- Closes one end of a floor track and stops its carriage. 40 a year.
- Datum: track centre line (y) and floor (z). Two box beams end in caps tapped M12 at y ±535, z 120 and 240. The beams span y 445 to 625 on each side, z 60 to 310.
- A buffer with an M12 stud sits on the inner face at y 395, z 260. The carriage, 5.4 t at 500 mm/s, brings 675 J. Absorbed over 45 mm, this peaks at 30 kN, pushing the plate off the beams.
- A drag chain 200 wide runs on the centre line, its underside at z 193. Near the end of the stroke its bend passes out beyond the track, rising to z 663.
- A stop button box goes outside: two M6 screws at y -240, z 204 and 296. Its lead arrives from inside at y -111, z 250.
- An M8 earth stud is needed.
- Dusty hall with weld spatter.

The chain's bend has to leave the track, so a plain plate won't do. I cut a notch 240 wide from the top edge down to z 190. That gives the chain 20 on each side. The button's lead can't share the opening: at y -111 its middle would run 11 from the moving chain and 9 from a raw cut edge, with nothing to hold it. So it has a 16 hole of its own at y -160, z 250, which is 60 from the chain's side and leaves 32 of plate beside the notch. A push-in rubber bush 25 long lines the hole and grips the lead; a grommet for sheet wouldn't hold in so thick a plate. I have asked the wiring's designer to bring the lead 49 further out inside the track, to y -160.

The notch leaves only 130 of height, which sets the thickness. Taken as a beam between the screws at ±535, the plate carries 30 × 140 / 1,070 = 3.9 kN at its far end. At the notch's near edge that is 3.9 kN × 655 = 2.6 kN·m. A 25 mm plate has 130 × 25² / 6 = 13,540 mm³ there, so the stress is about 190 MPa, a little over half the yield of S355.

The outline is 1,250 × 260. All holes are laser cut or drilled through. Those for the buffer, the earth stud and the button box are tapped in the plate, so nothing needs a nut behind it. The earth stud sits at the centre, z 110, under the notch.

The model, in FreeCAD:

```python
"""Chain end plate, drawn flat: x is the track's y, y is the height over the floor, and the inner face lies on z = 0."""

import FreeCAD as App
import Part
from FreeCAD import Vector

CLEAR = {3: 3.4, 4: 4.5, 5: 5.5, 6: 6.6, 8: 9, 10: 11, 12: 13.5, 16: 17.5, 20: 22}  # ISO 273
BEAM_OUT, BEAM_IN, BEAM_LOW, BEAM_TOP = 625, 445, 60, 310
BEAM_MID = (BEAM_OUT + BEAM_IN) / 2
TIE, TIE_Z = 100, 140
END_T = 25
END_HOLES = (120, 240)
END_EARTH = 110
END_LEAD, END_LEAD_AT = 16, (-160, 250)  # the stop button's lead, in a rubber bush clear of the chain
X_BUFFER, X_BUFFER_Y, X_BUFFER_Z = (80, 100, 12), 395, 260  # diameter, length, stud
X_CHAIN_WIDTH = 200


def rect(x0, x1, y0, y1):
    return [(x0, y0), (x1, y0), (x1, y1), (x0, y1)]


def grid(xs, ys):
    return [(x, y) for x in xs for y in ys]


def plate(outline, thickness, *drilled):
    """A cut plate on z = 0. drilled: (diameter, points)."""
    wire = Part.makePolygon([Vector(x, y, 0) for x, y in [*outline, outline[0]]])
    part = Part.Face(wire).extrude(Vector(0, 0, thickness))
    holes = [Part.makeCylinder(d / 2, thickness + 2, Vector(x, y, -1)) for d, points in drilled for x, y in points]
    return part.cut(holes)


END_STOP_AT = (-240, 250)  # the stop button
END_STOP_HOLES = [(END_STOP_AT[0], END_STOP_AT[1] + s * 92 / 2) for s in (-1, 1)]


def end_plate(notch, buffer_side, *drilled):
    corners = rect(-BEAM_OUT, BEAM_OUT, BEAM_LOW, BEAM_TOP + 10)
    return plate(
        [*corners[:3], *notch, corners[3]],
        END_T,
        (CLEAR[12], grid((-BEAM_MID, BEAM_MID), END_HOLES)),
        (X_BUFFER[2], [(buffer_side * X_BUFFER_Y, X_BUFFER_Z)]),
        (8, [(0, END_EARTH)]),
        (6, END_STOP_HOLES),
        *drilled,
    )


half, low, high = X_CHAIN_WIDTH / 2 + 20, TIE_Z + TIE / 2, BEAM_TOP + 10

result = end_plate([(half, high), (half, low), (-half, low), (-half, high)], 1, (END_LEAD, [END_LEAD_AT]))
Part.show(result)
```
